Please design the upper cover of a 69 g indoor camera quadcopter, 30,000 a year. It closes the body, lets out some 2 W of heat and holds the camera's pivot.

Datum: middle of the seam with the frame, z positive toward the frame, nose at -y.
- Frame's outline at the seam: x ±20.8, y -44.2 to 41.4, nose and tail bowed outward to a radius of 36; the rotor inlets cut into its corners.
- Frame sockets: 3.5 across, 3.5 deep, at (±9.1, -39.3) and (±15, 31.2). Screws of 1.6 x 6 come through them, heads seated at z 4.5.
- Camera: tilts about x at y -35.7, z 0. Its 12 mm round barrel reaches 10.6 from the axis and must stop at 38° up, also under 20 N at its end. Bay 13.2 wide. Its 2 mm stubs reach x ±8.6, with 4 mm rubber rings at ±7.2 to be squeezed to 3.7.
- microSD card: leaves toward +x at y 9.5, z -0.9.
- Inside: boards to x ±19.4, a cable loop to z -14.5 near y -28, aerials to z -13.2.
- Rotor inlets: radius 24, at (±39.7, ±42.5); cover little of them.
- Height: 35 at most.

It will land on its back at times.

This is a light shell with many small features, so I mould it in ABS with a 1 mm wall. The sides lean in by 1.5° and everything opens along z, so the mould needs no slides.

Four 3.2 mm bosses enter the frame's sockets with 0.15 mm play all round and locate the cover. Their 1.2 mm pilots run to z -2.5. The screws end at -1.5, with 5 mm in the boss, point included.

Two cheeks carry the upper halves of the pivot seats: 3.7 mm for the rings, 2.3 mm for the stubs. A brow behind the bay is hollowed to the barrel's shape at 38°, so the stop bears on a surface and not on an edge.

Ten slots in the crown and a tail cut off aslant let the warm air out. The card's funnel has its floor and sides in the rim, with a scoop below it for a fingernail.

The crown and the two fin tips all end at 26 mm, so the aircraft lies level on its back.

CAD program (FreeCAD, mm):

```python
"""Canopy."""

import math

import FreeCAD as App
import Part
from FreeCAD import Vector

SEAM = 26  # canopy's height, from its crown to the seam
DRAFT = 0.7
WALL = 0.9
ROTOR_X, ROTOR_Y = 39.7, 42.5
BELLY_SEAM = (20.8, -44.2, 41.4)
NOTCH_W = 13.2
SCREWS = [(side * x, y) for x, y in ((9.1, -39.3), (15, 31.2)) for side in (-1, 1)]
BOSS_D = 3.2
BOSS_TOP = 3.5
PILOT_D, PILOT_FLOOR = 1.2, -2.5  # the pilot widens from there by the draft
VIDEO_Z, VIDEO_T = 0.8, 1
VIDEO_FACE = VIDEO_Z - VIDEO_T
CARD_AT = (12.9, 9.5)
CARD_SOCKET_SIZE = (11.4, 12, 1.4)
CANOPY_ROWS = [(-33.7, 20.2, 13.5, 3), (-24, 20.9, 21, 2.8), (-10, 21.4, SEAM, 2.8), (5, 21.4, 25, 2.8), (20, 21, 21, 3), (31, 19, 17, 3.2), (41, 15.6, 14, 3.5), (52, 13, 11.4, 3.5)]
CANOPY_NOSE, CANOPY_WALL, CANOPY_DRAFT = 10.5, 1, 1.5
TRANSOM_Y, TRANSOM_SLOPE = 39.6, 1.2  # the tail is cut off aslant and lets the cooling air out
FIN_LINE, FIN_T, FIN_ROOT, FIN_TIP = [(7, 30), (9.6, 49), (14.3, 60.2)], 1.1, (30, -16), (55, -SEAM)
WING = [(9.8, 49), (14.3, 60.1), (15.8, 60.1), (15.4, 41), (9.8, 41)]
GILL_XS, GILL_W, GILLS = (-6.4, -3.2, 0, 3.2, 6.4), 1.6, [(-20.5, 7), (18, 12)]  # y and length
CARD_Z = VIDEO_FACE - CARD_SOCKET_SIZE[2] / 2
THROAT_W, THROAT_H, FUNNEL_FLARE, FUNNEL_RISE = 11.4, 1.2, 35, 1
SILL_X, SCOOP_X, LINTEL_X = 18.9, 20.1, 19.6
PIVOT_Y = -35.7
TILT_UP = 38
HOUSING_L = 3.4
BARREL_D, BARREL_END = 12, 10.6
STUB_D = 2
RING_SEAT_D = 3.7
RING_SEAT_W = 1.15
STUB_PLAY = 0.3
SADDLE_X, SADDLE_Y = 8.7, -33.3
HOOD_Y, BROW_Z = -38, -7.5  # tilted up, the barrel lands in a brow under the canopy's hood


def lean(height, draft=DRAFT):
    """How far a drafted wall of that height leans."""
    return abs(height) * math.tan(math.radians(draft))


def merged(shape):
    """The shape with its split faces and edges joined, cones too."""
    joiner = Part.ShapeUpgrade.UnifySameDomain(shape, True, True, True)
    joiner.build()
    return joiner.shape()


def outline(points):
    """A closed wire with those corners."""
    return Part.makePolygon([*points, points[0]])


def polygon(points):
    """A flat face with those corners."""
    return Part.Face(outline(points))


def pillar(x, y, d, free, root):
    """A drafted round post or core pin, d across at its free end."""
    return Part.makeCone(d / 2, d / 2 + lean(root - free), abs(root - free), Vector(x, y, free), Vector(0, 0, root - free))


def rib(xs, ys, free, root):
    """A drafted block, of those sizes at its free end."""
    rims = []
    for z, grow in ((free, 0), (root, lean(root - free))):
        x1, x2 = min(xs) - grow, max(xs) + grow
        y1, y2 = min(ys) - grow, max(ys) + grow
        rims.append(outline([Vector(x1, y1, z), Vector(x2, y1, z), Vector(x2, y2, z), Vector(x1, y2, z)]))
    return Part.makeLoft(rims, True, True)


def sight(tilt):
    """The camera's own frame at that tilt, its z along the line of sight."""
    return App.Placement(Vector(0, PIVOT_Y, 0), App.Rotation(Vector(1, 0, 0), 90 + tilt))


def barrel():
    return pillar(0, 0, BARREL_D - 2 * lean(BARREL_END - HOUSING_L), BARREL_END, HOUSING_L)


def saddles():
    """Seats for the camera's stubs and their friction rings, half in the frame and half in the canopy."""
    sizes = ((RING_SEAT_D / 2, NOTCH_W + 2 * RING_SEAT_W), ((STUB_D + STUB_PLAY) / 2, 2 * SADDLE_X + 1))
    return [Part.makeCylinder(r, length, Vector(-length / 2, PIVOT_Y, 0), Vector(1, 0, 0)) for r, length in sizes]


def card_plan(x, wider, z):
    """The funnel's outline from x outward, or what lies a width outside it."""
    y, slope, far = CARD_AT[1], math.tan(math.radians(FUNNEL_FLARE)), SCOOP_X + 3
    half = [(at, THROAT_W / 2 + wider + slope * (at - SILL_X)) for at in (x, far)]
    return outline([Vector(at, y + width, z) for at, width in half] + [Vector(at, y - width, z) for at, width in half[::-1]])


def card_funnel(headroom=0.0):
    """The card's way through the seam. The canopy's part of it is open toward the frame."""
    floor, roof, far = CARD_Z - THROAT_H / 2, CARD_Z + THROAT_H / 2 + headroom, SCOOP_X + 3
    profile = [(SILL_X - 0.1, floor), (SCOOP_X - FUNNEL_RISE, floor), (SCOOP_X, floor - FUNNEL_RISE), (far, floor - FUNNEL_RISE), (far, roof + FUNNEL_RISE),
               (LINTEL_X + 0.3 + FUNNEL_RISE, roof + FUNNEL_RISE), (LINTEL_X + 0.3, roof), (SILL_X - 0.1, roof)]
    funnel = polygon([Vector(x, CARD_AT[1] - THROAT_W, z) for x, z in profile]).extrude(Vector(0, 2 * THROAT_W, 0))
    return funnel.common(Part.Face(card_plan(SILL_X - 0.1, 0, -SEAM)).extrude(Vector(0, 0, 2 * SEAM)))


def card_scoop(inset=0.0, top=CARD_Z - THROAT_H / 2 - FUNNEL_RISE):
    """The flute in the canopy's side under the funnel, or what lies a depth outside it."""
    draft = lean(SEAM + top)
    return Part.makeLoft([card_plan(SCOOP_X - inset, inset, top), card_plan(SCOOP_X - inset - draft, inset + draft, -SEAM)], True, True)


def spline(points, start, end):
    """A smooth cubic through the points, one unit of parameter apart, with those end derivatives."""
    n = len(points) - 1
    slopes = [start] + [Vector(0, 0, 0)] * (n - 1) + [end]
    for _ in range(40):  # settles to continuous curvature
        for k in range(1, n):
            slopes[k] = ((points[k + 1] - points[k - 1]) * 3 - slopes[k - 1] - slopes[k + 1]) * 0.25
    poles = [points[0], points[0] + start * (1 / 3)]
    poles += [points[k] * 2 - points[k + 1] + (slopes[k] * 2 + slopes[k + 1]) * (1 / 3) for k in range(1, n)]
    poles += [points[n] - end * (1 / 3), points[n]]
    curve = Part.BSplineCurve()
    curve.buildFromPolesMultsKnots(poles, [4] + [1] * (n - 1) + [4], [float(k) for k in range(n + 1)], False, 3)
    return curve.toShape()


def arch(y, half, high, fullness, base):
    """The canopy's section at y: a full arch from the rim, leaning in by the draft."""
    slope = min(math.tan(math.radians(CANOPY_DRAFT)) * (high + base), 0.5 * half)
    fine = []
    for k in range(401):
        turn = k * math.pi / 400
        rise = abs(math.sin(turn)) ** (2 / fullness) if 0 < k < 400 else 0
        fine.append(Vector((half - slope * rise) * math.copysign(abs(math.cos(turn)) ** (2 / fullness), math.cos(turn)), y, base - (high + base) * rise))
    along = [0]
    for a, b in zip(fine, fine[1:]):
        along.append(along[-1] + (b - a).Length)
    step = along[-1] / 12
    points = [fine[0]]
    for k in range(1, 12):
        s = k * step
        i = max(j for j in range(400) if along[j] <= s)
        points.append(fine[i] + (fine[i + 1] - fine[i]) * ((s - along[i]) / (along[i + 1] - along[i])))
    points.append(fine[-1])
    ways = [Vector(-slope, 0, way * (high + base)).normalize() * step for way in (-1, 1)]
    return Part.Wire([spline(points, *ways), Part.makeLine(fine[-1], fine[0])])


def even_steps(rows, count):
    """Rows at even steps on curves that pass through the given ones and never overshoot them."""
    steps = [math.hypot(b[0] - a[0], max(abs(b[1] - a[1]), abs(b[2] - a[2]))) for a, b in zip(rows, rows[1:])]
    rates = [[(v - u) / h for u, v in zip(a, b)] for a, b, h in zip(rows, rows[1:], steps)]
    slopes = [rates[0], *([2 * p * q / (p + q) if p * q > 0 else 0 for p, q in zip(a, b)] for a, b in zip(rates, rates[1:])), rates[-1]]
    out = []
    for i in range(count):
        s, k = i * sum(steps) / (count - 1), 0
        while k < len(steps) - 1 and s > steps[k]:
            s, k = s - steps[k], k + 1
        t, h = s / steps[k], steps[k]
        weights = ((1 + 2 * t) * (1 - t) ** 2, t * (1 - t) ** 2 * h, t * t * (3 - 2 * t), t * t * (t - 1) * h)
        out.append([sum(w * v for w, v in zip(weights, values)) for values in zip(rows[k], slopes[k], rows[k + 1], slopes[k + 1])])
    return out


def canopy_body(inset=0.0):
    """The canopy's outside, or what lies a depth inside it; that runs on past the rim and the tail."""
    rows = []
    for k, (y, half, high, fullness) in enumerate(CANOPY_ROWS):
        a, b = CANOPY_ROWS[max(k - 1, 0)], CANOPY_ROWS[min(k + 1, len(CANOPY_ROWS) - 1)]
        thick = [inset * math.hypot(1, (b[i] - a[i]) / (b[0] - a[0])) for i in (1, 2)]
        rows.append((y + inset * (b[0] == y), half - thick[0], high - thick[1], fullness))
    y, half, high, fullness = rows[0]
    nose = [(y - (CANOPY_NOSE - inset) * math.sqrt(1 - f * f), half * f, high * f, fullness) for f in (0.2, 0.3, 0.4, 0.5, 0.6, 0.7, 0.8, 0.9)]
    return Part.makeLoft([arch(*row, 0.5 * bool(inset)) for row in even_steps(nose + rows, 28)], True, False, False, 8)


def transom_z(y):
    return -TRANSOM_SLOPE * (y - TRANSOM_Y)


def beyond_rim(reach=70):
    """All that lies on the frame's side of the canopy's rim and slanted tail."""
    profile = [(-reach, 0), (TRANSOM_Y, 0), (reach, transom_z(reach)), (reach, reach), (-reach, reach)]
    return polygon([Vector(-reach, y, z) for y, z in profile]).extrude(Vector(2 * reach, 0, 0))


def fin():
    """The +x tail fin, with the web that ties it to the canopy's side."""
    rims = []
    for z in (-SEAM, -5):
        half = FIN_T / 2 + lean(z + SEAM)
        inner, outer = [[Vector(x + side * half, y + (half - FIN_T / 2) * (k - 1), z) for k, (x, y) in enumerate(FIN_LINE)] for side in (-1, 1)]
        rims.append(Part.Wire([
            Part.Arc(*inner).toShape(),
            Part.makeLine(inner[2], outer[2]),
            Part.Arc(*outer[::-1]).toShape(),
            Part.makeLine(outer[0], inner[0]),
        ]))
    blade = Part.makeLoft(rims, True, True)
    # swept leading edge
    sweep = [(FIN_ROOT[0] - 2, FIN_ROOT[1] + 0.8), (FIN_ROOT[0] - 2, -SEAM), FIN_TIP]
    blade = blade.cut(polygon([Vector(-ROTOR_X, y, z) for y, z in sweep]).extrude(Vector(2 * ROTOR_X, 0, 0)))
    web = polygon([Vector(x, y, transom_z(y) + 0.3) for x, y in WING])
    blade = blade.fuse(web.extrude(Vector(0, 0, -0.3 - CANOPY_WALL * math.hypot(1, TRANSOM_SLOPE))))
    return blade.cut(Part.makeBox(4 * ROTOR_X, 4 * ROTOR_Y, 2, Vector(-2 * ROTOR_X, -2 * ROTOR_Y, -SEAM - 2)))


def camera_bay(back=HOOD_Y):
    """The camera's room in the canopy, open through the nose."""
    return rib((-NOTCH_W / 2, NOTCH_W / 2), (BELLY_SEAM[1] - 2, back), -SEAM * 0.6, 0)


def gill(x, y, length):
    """A cutter for one slot along y, with round ends."""
    r, z = GILL_W / 2, -SEAM / 2
    low, high = y - length / 2 + r, y + length / 2 - r
    rim = Part.Wire([
        Part.makeLine(Vector(x + r, low, z), Vector(x + r, high, z)),
        Part.Arc(Vector(x + r, high, z), Vector(x, high + r, z), Vector(x - r, high, z)).toShape(),
        Part.makeLine(Vector(x - r, high, z), Vector(x - r, low, z)),
        Part.Arc(Vector(x - r, low, z), Vector(x, low - r, z), Vector(x + r, low, z)).toShape(),
    ])
    return Part.Face(rim).extrude(Vector(0, 0, -SEAM))


def make_canopy():
    deep, blade = -SEAM * 0.7, fin()
    # the hollow, less bosses, cheeks and brow
    inside = [pillar(x, y, BOSS_D, BOSS_TOP, deep) for x, y in SCREWS]
    inside += [rib((side * (NOTCH_W / 2 - 0.2), side * SADDLE_X), (BELLY_SEAM[1], SADDLE_Y), 0, deep).cut(camera_bay(SADDLE_Y + 0.5)) for side in (-1, 1)]
    inside.append(rib((-NOTCH_W / 2 - WALL, NOTCH_W / 2 + WALL), (HOOD_Y - 0.3, HOOD_Y + CANOPY_WALL), BROW_Z, deep))
    inside.append(card_scoop(SCOOP_X - SILL_X, VIDEO_FACE - 0.2))
    room = merged(canopy_body(CANOPY_WALL).cut(inside))

    canopy = merged(canopy_body().fuse([blade, blade.mirror(Vector(0, 0, 0), Vector(1, 0, 0))]))
    canopy = merged(canopy.cut(beyond_rim()))
    canopy = merged(canopy.cut(room))
    canopy = merged(canopy.cut([camera_bay(), barrel().transformed(sight(TILT_UP).toMatrix()), *saddles()]))
    canopy = merged(canopy.cut(merged(card_funnel(headroom=1).fuse(card_scoop()))))
    for x, y in SCREWS:
        boss = pillar(x, y, BOSS_D, BOSS_TOP, 0)
        boss = boss.makeChamfer(0.3, [e for e in boss.Edges if e.BoundBox.ZMin > BOSS_TOP - 0.1])
        canopy = merged(canopy.fuse(boss))
    canopy = merged(canopy.cut([pillar(x, y, PILOT_D, PILOT_FLOOR, BOSS_TOP) for x, y in SCREWS]))
    # gills before and behind the heat spreader
    return merged(canopy.cut([gill(x, y, length) for y, length in GILLS for x in GILL_XS]))


result = make_canopy()
Part.show(result)
```
